- Keeps battery packs from rubbing on each other in an aircraft's battery box.
- Four packs stand two by two. Each is 118 mm wide, 71 mm deep, 280 mm high and weighs 5 kg.
- The gaps between them are 4 mm, both ways. This part fills the long gap, 240 mm from end to end.
- A crossing divider, 4 mm thick, fills the short gap. It is lowered in afterwards, and has a 4 mm slot from its bottom edge up to half its height.
- The floor is a soft mat.
- Two straps hold the packs down. Each goes round two packs side by side and under the box's floor, 45 mm to one side of the long gap's middle, so neither crosses that gap. Across it, foam liners on the box's walls hold the packs.
- Rotors shake the box at 70 to 87 Hz.
- Packs are lifted out often.
- Needed: four a year.

Wrapped cells chafe if they touch under vibration, so the gap needs something soft that fills it. I use 4 mm foam sheet, cut flat.

The sheet is 280 mm high, as tall as the packs, so no bare edge of one pack meets another. It is 236 mm long, 2 mm short of the packs at each end, so a sheet cut slightly long still doesn't stick out past them.

A 4 mm slot runs from the top edge down to 140 mm. The crossing divider drops into it, and the two halve together into a cross. Glued to the mat, it stays in place while packs are lifted in and out.

The model, in CadQuery:

```python
"""Long divider."""

import cadquery as cq

PACK_W = 118
PACK_H = 280
DIVIDER_T = 4
PACKS_W = 2 * PACK_W + DIVIDER_T
width = PACKS_W - 4
slot_from = PACK_H / 2

foam = (
    cq.Workplane("XY")
    .box(width, PACK_H, DIVIDER_T, centered=(True, False, False))
    .cut(
        cq.Workplane("XY", origin=(0, slot_from, 0))
        .box(DIVIDER_T, PACK_H / 2, DIVIDER_T, centered=(True, False, False))
    )
)

result = foam
```
